Between two telescoping steel rails runs a row of 3.5 mm balls, and this part spaces them and travels along with them at half the speed. The rails' raceways face each other 3.5 mm apart, but beside them the gap is only 2.3 mm. With the slide right out, 285.3 mm remains between a steel lug on the fixed rail in front and one on the moving rail behind; an elastic buffer 19.3 mm long must ride on this part's tail in that room, and passes on a stopping blow of 250 N. The load overhangs, so it bears on the two ends of the row. The raceways are greased, and 40,000 are needed a year.

This strip is also a strut: the stopping blow runs through it from the buffer to the front lug. I mould it in acetal, 266 mm long, which fills the room left by the buffer, 9 mm wide and 1.7 mm thick, to pass the 2.3 mm gap.

Twenty pockets of 3.8 mm give the balls 0.3 mm of play. They stand in two groups of ten at the ends, at a pitch of 6 mm, where the overhung load bears.

At a pocket, 5.2 by 1.7 mm is left, so 250 N makes a mean of 28 MPa. So slim a strip would bow under the blow. Three round pads, 3.2 mm across, run in the raceways along the empty middle and keep it straight. A fourth at the nose meets the lug.

At the tail, a 4 mm disc on a 2.4 mm neck buttons into the buffer.

The part in CadQuery (millimetres):

```python
"""Retainer. A centred strip that spaces one outer row of balls. Round pads keep it straight in the raceways"""

import cadquery as cq

BALL_D = 3.5  # picked within 0.03 to suit each run of rails; one size here
LUG_H = 9
ROW_L, CLUSTER, BALL_PITCH = 266, 10, 6  # a cluster at each end of a row, where the overhung load bears
OUTER_END = 5  # from a row's end to its first ball
OUTER_POCKETS = [s * (ROW_L / 2 - OUTER_END - n * BALL_PITCH) for s in (-1, 1) for n in range(CLUSTER)]
RETAINER_W, RETAINER_T, RETAINER_POCKET = LUG_H, 1.7, BALL_D + 0.3
PAD_D, PAD_L, PAD_PITCH = 3.2, 4, 45
NOSE_L = 2.5  # a pad at the retainer's front, which lands on the outer rail's lug
KNOB_X, KNOB_D, KNOB_NECK = 3, 4, 2.4  # at the retainer's tail, for its buffer


def knob(x):
    """What buttons a buffer to its retainer, from x on."""
    neck = cq.Workplane("XY", origin=(x, 0, 0)).box(KNOB_X, KNOB_NECK, RETAINER_T, centered=(False, True, True))
    head = cq.Workplane("XY", origin=(x + KNOB_X, 0, 0)).circle(KNOB_D / 2).extrude(RETAINER_T / 2, both=True)
    return neck.union(head)


retainer = cq.Workplane("XY").box(ROW_L, RETAINER_W, RETAINER_T).union(knob(ROW_L / 2))
for x in (-PAD_PITCH, 0, PAD_PITCH):
    pad = cq.Workplane("YZ", origin=(x, 0, 0)).circle(PAD_D / 2).extrude(PAD_L / 2, both=True)
    retainer = retainer.union(pad)
nose = cq.Workplane("YZ", origin=(-ROW_L / 2, 0, 0)).circle(PAD_D / 2).extrude(NOSE_L)
pockets = (
    cq.Workplane("XY")
    .pushPoints([(x, 0) for x in OUTER_POCKETS])
    .circle(RETAINER_POCKET / 2)
    .extrude(RETAINER_T, both=True)
)

result = retainer.union(nose).cut(pockets)
```
